Cables and plugs lie open on the outside of a robot's elbow fork, and this part hides them. Take the elbow axis and the arm's mid-plane as datum, with x to the arm's front and z along it, away from the shoulder.

The fork's ear is flat, 66 from the mid-plane. At the axis its outline runs from x -62 to 60, and it closes in a round end 59 beyond. M3 threads are at (51, -4), (27, -124), (-76.5, -118) and (-46, 24). The tallest thing inside is a cable bracket at (-32, -64), which stands 86 out. Toward the shoulder the next cover ends on an arc of radius 100.5 about (-12, -52).

Stay within 100 of the mid-plane and flush with the ear all round. People see this face, and it is wiped daily. There is no load beyond handling. One per arm, 500 arms a year.

I make this a shallow moulded tray in ABS, painted like the castings. But for the screw bosses, the wall is 2.8 mm on the broad face and 3 to 3.5 mm round the curved edge, so it cools fairly evenly.

Its depth is set by the bracket at 86. With the outside at about 92 from the mid-plane, the inside clears the bracket by 2 to 3 mm and stays well within the 100 limit. The outline carries on the ear's own curve, so the joint reads as one surface. The shoulder end is an arc of radius 100, which leaves about 0.5 mm to the next cover.

Four bosses land on the flat ear at the given threads. The screw floors are only 2.5 to 4 mm above the ear, so short M3 screws hold it, with their heads down in 6.4 mm pockets. At (-76.5, -118) the pocket breaks out through the curved edge, and a 3 mm high cap head would stand about 0.5 mm proud there. So all four screws have button heads, 1.65 mm high: these stay below the surface, and with one kind none can go in the wrong pocket. Pockets and bosses taper by 1.5° to leave the mould.

CAD program (CadQuery, mm):

```python
"""Far fork cover. The origin is on the shoulder axis, in the arm's mid-plane: the elbow axis is at z = 310, and y points out through the ear."""

import math
import cadquery as cq

COVER_WALL = 2.8
DRAFT = 1.5
CLEAR = {3: 3.4, 4: 4.5, 5: 5.5, 6: 6.6, 8: 9}
BARREL_R = 75
FORK_SEAT = 66
FORK_R = 59
ARM_ROWS = [(0, -75, 75, 70, 3.5, 8), (30, -81, 69, 66, 3.5, 8), (65, -87, 54, 54, 3.5, 7), (98, -89, 42, 45, 3.5, 5), (125, -88, 39, 52, 3.5, 5), (160, -86, 39, 71, 3.7, 6),
            (190, -84, 41, 85, 4.1, 7.5), (220, -81, 45, 91, 3.9, 7), (265, -73.5, 56, 92, 3.4, 6.3), (310, -66, 64, 91, 3, 6)]  # z, rear, front, half width, fullness
ARM_SEAM_AT, ARM_SEAM_R = (-12, 258), 100
FORK_SCREWS = [(51, 306, 66, 70), (27, 186, 66, 69), (-76.5, 192, 66, 68.5), (-46, 334, 66, 70)]  # x, z, foot, floor of the pocket; for button heads: a cap head stands proud in the third


def sin(degrees):
    return math.sin(math.radians(degrees))


def cos(degrees):
    return math.cos(math.radians(degrees))


def tan(degrees):
    return math.tan(math.radians(degrees))


def running(steps):
    """Running total of the steps, from 0."""
    run = [0]
    for step in steps:
        run.append(run[-1] + step)
    return run


def span(run, s):
    """Index of the step of a running total in which s lies."""
    return min(sum(r <= s for r in run), len(run) - 1) - 1


def section(row):
    """A closed section through a row: station, low, high, half width and two exponents of fullness."""
    station, low, high, half, n, m = row
    steps, edges = 16, []
    fine = [(math.copysign(abs(cos(a / 4)) ** (2 / n), cos(a / 4)), sin(a / 4) ** (2 / m) if 0 < a < 720 else 0) for a in range(721)]
    run = running(math.dist(a, b) + 1 / 400 for a, b in zip(fine, fine[1:]))
    unit = [fine[0]]
    for k in range(1, steps):
        s = run[-1] * k / steps
        i = span(run, s)
        unit.append([a + (b - a) * (s - run[i]) / (run[i + 1] - run[i]) for a, b in zip(fine[i], fine[i + 1])])
    unit.append(fine[-1])
    taper = [(v - 0.5) * half * tan(DRAFT) for _, v in unit]  # from the parting in the middle
    for side in (1, -1):
        points = [cq.Vector((low + high) / 2 + side * u * ((high - low) / 2 - t), side * v * half, station) for (u, v), t in zip(unit, taper)]
        edges.append(cq.Edge.makeSpline(points, tangents=[points[1] - points[0], points[-1] - points[-2]], parameters=list(range(steps + 1)), scale=False))
    return cq.Wire.assembleEdges(edges)


def round_end(row, length, dome):
    """Rows that close a skin round a joint's axis; dome draws the sides in too."""
    station, low, high, half, n, m = row
    mid = (low + high) / 2
    return [(station + length * cos(a), mid + (low - mid) * sin(a), mid + (high - mid) * sin(a), half * (1 - dome * cos(a) ** 4), n, m) for a in range(78, 0, -12)]


def even(rows, count):
    """Rows at even steps, on curves that pass through the given ones without overshooting."""
    steps = [math.hypot(b[0] - a[0], max(abs(v - u) for u, v in zip(a[1:4], b[1:4]))) for a, b in zip(rows, rows[1:])]
    rates = [[(v - u) / h for u, v in zip(a, b)] for a, b, h in zip(rows, rows[1:], steps)]
    slopes = [rates[0], *([2 * p * q / (p + q) if p * q > 0 else 0 for p, q in zip(a, b)] for a, b in zip(rates, rates[1:])), rates[-1]]
    run, out = running(steps), []
    for i in range(count):
        s = run[-1] * i / (count - 1)
        k = span(run, s)
        t, h = (s - run[k]) / steps[k], steps[k]
        out.append([(1 + 2 * t) * (1 - t) ** 2 * a + t * (1 - t) ** 2 * h * p + t * t * (3 - 2 * t) * b + t * t * (t - 1) * h * q
                    for a, b, p, q in zip(rows[k], rows[k + 1], slopes[k], slopes[k + 1])])
    return out


def inset(rows, wall):
    out = []
    for k, (station, low, high, half, n, m) in enumerate(rows):
        a, b = rows[max(k - 1, 0)], rows[min(k + 1, len(rows) - 1)]
        thick = [wall * math.hypot(1, (b[i] - a[i]) / (b[0] - a[0])) for i in (1, 2, 3)]
        out.append((station, low + thick[0], high - thick[1], half - thick[2], n, m))
    return out


def arm_skin(wall=0):
    rows = inset(ARM_ROWS, wall)
    rows = round_end(rows[0], wall - BARREL_R, 0)[::-1] + rows + round_end(rows[-1], FORK_R - wall, 0.22)
    return cq.Workplane(obj=cq.Solid.makeLoft([section(row) for row in even(rows, 34)]))


BOSS_D, POCKET_D = 9, 6.4


def cover_boss(x, z, foot):
    return cq.Workplane(obj=cq.Solid.makeCone(BOSS_D / 2, BOSS_D / 2 + 50 * tan(DRAFT), 50, cq.Vector(x, foot - 3, z), cq.Vector(0, 1, 0)))


def cover_pocket(x, z, foot, floor):
    """A screw pocket with its hole."""
    r, hole = POCKET_D / 2, CLEAR[3] / 2
    return (
        cq.Workplane("XY")
        .polyline([(0, foot - floor), (hole, foot - floor), (hole + (floor - foot) * tan(0.6), 0), (r, 0), (r + 25 * tan(DRAFT), 25), (0, 25)])
        .close()
        .revolve(360, (0, 0, 0), (0, 1, 0))
        .translate((x, floor, z))
    )


def cover_room():
    room = arm_skin(COVER_WALL)
    for x, z, foot, _ in FORK_SCREWS:
        room = room.cut(cover_boss(x, z, foot))
    return room


def make_far_fork_cover():
    # the part of the skin that the cover takes
    zone = (
        cq.Workplane("XZ", origin=(0, FORK_SEAT, 0))
        .center(*ARM_SEAM_AT)
        .circle(ARM_SEAM_R)
        .extrude(-90)
        .union(
            cq.Workplane("XY")
            .box(320, 90, 450 - (ARM_SEAM_AT[1] - 30), centered=(True, False, False))
            .translate((0, FORK_SEAT, ARM_SEAM_AT[1] - 30))
        )
    )
    shell = arm_skin().intersect(zone).cut(cover_room())
    for screw in FORK_SCREWS:
        shell = shell.cut(cover_pocket(*screw))
    return shell


result = make_far_fork_cover()
```
